Design the sheet that closes the rear of a stepper's stator stack, 5,000 a year. A bracket seats flat on it, under four M3 tie screws. Sizes are from the axis, angles from horizontal.

- Rotor: 34.85 mm, 50 teeth; air gap 0.075 mm.
- Ten poles at 36°, each with four teeth 0.9 mm wide at the rotor's pitch. Successive poles are set off by 0, −2, −4, 4 and 2 steps of 0.72°, then the same again.
- Insulated coils need 4 mm necks, in slots from 19.4 to 25.4 mm out.
- Tie screws: 60 mm circle, at ±31° and ±149°.
- The 0.5 mm sheet in front has pegs 1.52 mm across and 0.25 mm high: ten on a 41 mm circle, one a pole, and four on the 60 mm circle at ±59° and ±121°.
- Screws with 7 mm heads at (±24.75, ±24.75) are driven past the stack.
- Frame: 60 mm square.

Each peg enters a plain 1.5 mm hole, a press fit of 0.02 mm. The pegs are 0.25 mm high in a 0.5 mm sheet, so they end below the surface. With pegs of its own, this sheet would hold the bracket 0.25 mm off.

The material is M400-50A, 0.5 mm thick, stamped in a progressive die. The finished bore is 35 mm, which leaves the 0.075 mm gap. The teeth are 0.9 mm deep. The slots between the necks have straight sides for the coils and 0.3 mm corner radii.

The corners are cut back 9.5 mm each way with a 4.8 mm inside radius, which clears the screw heads by about 0.5 mm. The four tie holes are 3.4 mm.

CAD program (CadQuery, mm):

```python
"""Stator end lamination."""

import math
import cadquery as cq

FRAME = 60
RELIEF, RELIEF_R, SHOULDER_R = 9.5, 4.8, 4  # corner reliefs of the motor
CLEAR = {2.5: 2.9, 3: 3.4, 4: 4.5}
LAM_T, POLES, ROTOR_TEETH = 0.5, 10, 50
STATOR_BORE = 35
TOOTH_W = 0.9
TOOTH_DEPTH = 0.9
NECK_W, SHOE_U, YOKE_U = 4, 19.4, 25.4  # a pole's neck runs from its shoe to the yoke
POLE_TEETH, TOOTH_SHIFT = 4, (0, -2, -4, 4, 2)  # steps by which the teeth of each phase are set off
PEG_D = 1.5
POLE_PEG_PCD = 41
TIE_PCD = 60
TIE_ANGLE = 31
STEP = 360 / ROTOR_TEETH / POLES


def polar(r, angle):
    return r * math.cos(math.radians(angle)), r * math.sin(math.radians(angle))


def circle_of(pcd, count, start=0):
    return [polar(pcd / 2, start + 360 * k / count) for k in range(count)]


TIE_HOLES = [polar(TIE_PCD / 2, a) for a in (TIE_ANGLE, 180 - TIE_ANGLE, 180 + TIE_ANGLE, -TIE_ANGLE)]
POLE_ANGLES = [360 * k / POLES for k in range(POLES)]
STATOR_PEGS = [*circle_of(POLE_PEG_PCD, POLES), *((y, x) for x, y in TIE_HOLES)]


def motor_outline():
    """The square with its four corners relieved."""
    reliefs = (
        cq.Workplane("XY")
        .rarray(FRAME, FRAME, 2, 2)
        .rect(2 * RELIEF, 2 * RELIEF)
        .extrude(LAM_T)
        .edges("|Z")
        .fillet(RELIEF_R)
    )
    return (
        cq.Workplane("XY")
        .rect(FRAME, FRAME)
        .extrude(LAM_T)
        .cut(reliefs)
        .edges("|Z")
        .filter(lambda e: max(abs(e.Center().x), abs(e.Center().y)) > FRAME / 2 - 0.01)
        .fillet(SHOULDER_R)
    )


def pole_teeth(k):
    """The angles of a pole's teeth, at the rotor's pitch. Opposite poles are alike, so that their pulls on the rotor cancel."""
    return [POLE_ANGLES[k] + STEP * TOOTH_SHIFT[k % 5] + 360 / ROTOR_TEETH * (n - (POLE_TEETH - 1) / 2) for n in range(POLE_TEETH)]


def wedge(r0, r1, a0, a1):
    points = [polar(r0, a0), polar(r1, a0), polar(r1, a1), polar(r0, a1)]
    return cq.Workplane("XY").polyline(points).close().extrude(LAM_T)


def stator_sheet():
    """The sheet, whose outline is the same turned half round or turned over."""
    inner, half = STATOR_BORE / 2, math.degrees(TOOTH_W / STATOR_BORE)
    across_corners = 2 / math.cos(math.pi / POLES)
    necks = cq.Workplane("XY").polarArray(YOKE_U, 0, 360, POLES).rect(YOKE_U, NECK_W).extrude(LAM_T)
    slots = (
        cq.Workplane("XY")
        .transformed(rotate=(0, 0, 180 / POLES))
        .polygon(POLES, YOKE_U * across_corners)
        .polygon(POLES, SHOE_U * across_corners)
        .extrude(LAM_T)
        .cut(necks)
        .edges("|Z")
        .fillet(0.3)
    )
    sheet = (
        motor_outline()
        .cut(slots)
        .faces(">Z")
        .workplane(origin=(0, 0, 0))
        .hole(STATOR_BORE)
    )
    for k in range(POLES):
        teeth = pole_teeth(k)
        for a, b in zip(teeth, teeth[1:]):
            sheet = sheet.cut(wedge(inner - 1, inner + TOOTH_DEPTH, a + half, b - half))
        next_tooth = pole_teeth((k + 1) % POLES)[0] + (360 if k == POLES - 1 else 0)
        sheet = sheet.cut(wedge(inner - 1, SHOE_U + 2, teeth[-1] + half, next_tooth - half))
    return sheet.faces(">Z").workplane(origin=(0, 0, 0)).pushPoints(TIE_HOLES).hole(CLEAR[3])


result = (
    stator_sheet()
    .faces(">Z")
    .workplane(origin=(0, 0, 0))
    .pushPoints(STATOR_PEGS)
    .hole(PEG_D)
)
```
